Function: keep a motor coil off the steel at the end of its tooth, and guide the wire. One design serves both ends of all twelve teeth, 24 a motor, 720,000 a year.

Heights are from the stack's end face, radii from the motor axis, in mm. The tooth is 4.2 wide from radius 14.4 to 24.3. Teeth stand 30° apart, joined by hinges at the outside that must open for winding. There is a 1.3 hole at radius 25.7 on the centreline. A liner 0.35 thick covers the walls of the slots on both sides of the tooth, and stands 0.7 above the end face.

The wire is 0.59 thick and lies between radius 14.8 and 23.9. The coil builds up 1.4 thick at its inner end and 3.15 at its outer end. A circuit board rests at height 5.6, with a 1.5 hole above each tooth's hole. The rotor bore is 27, the frame's bore 54, and at one end a housing stands at height 6.5.

Resin is poured later and must reach the frame. 200 V winding, about 125 °C.

At 720,000 a year, with heat and mains voltage, this is an injection moulding in flame-retardant PBT with 30% glass. The mould parts at the face that lies on the stack, and everything above it must draw straight out. So the horn is 4.2 mm wide, like the tooth. It runs out to radius 14.75 mm, and from radius 14.4 mm the base under it narrows to 4.2 mm: a horn 4.8 mm wide would overhang there by up to 0.3 mm on each side and trap the mould.

The base is 1.2 mm thick, with its edges under the wire rounded to 0.6 mm so the enamel is not bent over a corner. The coil then reaches 2.6 mm high at its inner end and 4.35 mm at its outer end. An inner horn 3.6 mm high and an outer wall 5.6 mm high hold it in, and the wall's top also carries the board.

A tapered peg, 1.5 mm long, enters the tooth's hole. A 1.2 mm pin on the wall, 0.6 mm high, places the board. Neighbours stand 2 mm apart, which frees the hinges and lets resin through to the frame. The outside radius of 26.6 mm clears the 54 mm bore by 0.4 mm.

The part in CadQuery (millimetres):

```python
"""End insulator."""

from math import asin, cos, degrees, radians, sin, sqrt
import cadquery as cq

TEETH = 12
STATOR_BORE = 27
TOOTH_W = 4.2  # carries the flux of three times the rated torque
SHOE_X, YOKE_X = 14.4, 24.3  # along a tooth: the underside of its shoe, and the inside of its yoke
SLOT_OPENING = 2.2
SLOT_R = 0.4
PEG_R, PEG_D, PEG_L = 25.7, 1.3, 1.5
LINER_T = 0.35
INSULATOR_OD, INSULATOR_ID, INSULATOR_T, INSULATOR_H = 53.2, 27.3, 1.2, 5.6
INSULATOR_HORN_H, INSULATOR_HORN_W, INSULATOR_EDGE = 3.6, TOOTH_W, 0.6  # a wider horn would overhang the base and trap the mould
RESIN_GATE = 2  # between neighbouring insulators: leaves the hinge free, and lets the resin through to the frame
PIN_D, PIN_H = 1.2, 0.6  # locate the connection board
COIL_X = (SHOE_X + LINER_T + 0.05, YOKE_X - LINER_T - 0.05)
MOULD_DRAFT = 1


def polar(r, angle):
    return r * cos(radians(angle)), r * sin(radians(angle))


TOOTH_PITCH = 360 / TEETH


def slot_corners():
    """One side of a slot, whose middle is the x axis: where the shoe ends, where the tooth meets shoe and yoke, and where the seam starts."""
    c, s = cos(radians(TOOTH_PITCH / 2)), sin(radians(TOOTH_PITCH / 2))
    from_tooth = lambda x, y: (x * c + y * s, x * s - y * c)
    return from_tooth(SHOE_X, (SHOE_X * s - SLOT_OPENING / 2) / c), from_tooth(SHOE_X, TOOTH_W / 2), from_tooth(YOKE_X, TOOTH_W / 2), (YOKE_X / c, 0)


def make_slot(height):
    """A slot along +x, standing on z = 0."""
    *corners, seam = slot_corners()
    side = [(STATOR_BORE / 2 - 1, SLOT_OPENING / 2), *corners]
    return (
        cq.Workplane("XY")
        .polyline([(x, -y) for x, y in side] + [seam] + side[::-1])
        .close()
        .extrude(height)
        .edges("|Z")
        .filter(lambda e: abs(e.Center().y) > SLOT_OPENING / 2 + 0.1)
        .fillet(SLOT_R)
    )


def sector_corner(r):
    """Where the side of the insulator, half a resin gate from the seam, crosses radius r."""
    return polar(r, TOOTH_PITCH / 2 - degrees(asin(RESIN_GATE / 2 / r)))


def make_end_insulator():
    """Covers one end of the tooth on +x: a rounded saddle, between a horn and an outer wall. It lies on z = 0."""
    r_in, r_out = INSULATOR_ID / 2, INSULATOR_OD / 2
    x_in, y_in = sector_corner(r_in)
    x_out, y_out = sector_corner(r_out)
    base = (
        cq.Workplane("XY")
        .moveTo(x_in, -y_in)
        .lineTo(x_out, -y_out)
        .threePointArc((r_out, 0), (x_out, y_out))
        .lineTo(x_in, y_in)
        .threePointArc((r_in, 0), (x_in, -y_in))
        .close()
        .extrude(INSULATOR_T)
    )
    slot = make_slot(INSULATOR_T)
    for angle in (-TOOTH_PITCH / 2, TOOTH_PITCH / 2):
        base = base.cut(slot.rotate((0, 0, 0), (0, 0, 1), angle))

    # rounded edges of the saddle
    edge = (
        cq.Workplane("YZ", origin=(COIL_X[0], 0, 0))
        .moveTo(0, INSULATOR_T)
        .lineTo(TOOTH_W / 2 - INSULATOR_EDGE, INSULATOR_T)
        .tangentArcPoint((TOOTH_W / 2, INSULATOR_T - INSULATOR_EDGE), relative=False)
        .lineTo(TOOTH_W / 2 + 0.1, INSULATOR_T - INSULATOR_EDGE)
        .lineTo(TOOTH_W / 2 + 0.1, INSULATOR_T + INSULATOR_EDGE)
        .lineTo(0, INSULATOR_T + INSULATOR_EDGE)
        .close()
        .extrude(COIL_X[1] - COIL_X[0])
    )
    base = base.cut(edge).cut(edge.mirror("XZ"))

    horn_y = INSULATOR_HORN_W / 2
    horn_x = sqrt(r_in**2 - horn_y**2)
    horn = (
        cq.Workplane("XY", origin=(0, 0, INSULATOR_T))
        .moveTo(horn_x, -horn_y)
        .lineTo(SHOE_X + LINER_T, -horn_y)
        .lineTo(SHOE_X + LINER_T, horn_y)
        .lineTo(horn_x, horn_y)
        .threePointArc((r_in, 0), (horn_x, -horn_y))
        .close()
        .extrude(INSULATOR_HORN_H - INSULATOR_T, taper=MOULD_DRAFT)
    )

    half_pitch = radians(TOOTH_PITCH / 2)
    wall_y = (YOKE_X * sin(half_pitch) - RESIN_GATE / 2) / cos(half_pitch)
    wall = (
        cq.Workplane("XY", origin=(0, 0, INSULATOR_T))
        .moveTo(YOKE_X, -wall_y)
        .lineTo(x_out, -y_out)
        .threePointArc((r_out, 0), (x_out, y_out))
        .lineTo(YOKE_X, wall_y)
        .close()
        .extrude(INSULATOR_H - INSULATOR_T, taper=MOULD_DRAFT)
    )

    peg = cq.Solid.makeCone(PEG_D / 2 - 0.1, PEG_D / 2 - 0.03, PEG_L, pnt=cq.Vector(PEG_R, 0, -PEG_L))
    pin = cq.Solid.makeCone(PIN_D / 2, PIN_D / 2 - 0.1, PIN_H, pnt=cq.Vector(PEG_R, 0, INSULATOR_H))
    return base.union(horn).union(wall).union(cq.Workplane(obj=peg)).union(cq.Workplane(obj=pin))


result = make_end_insulator()
```
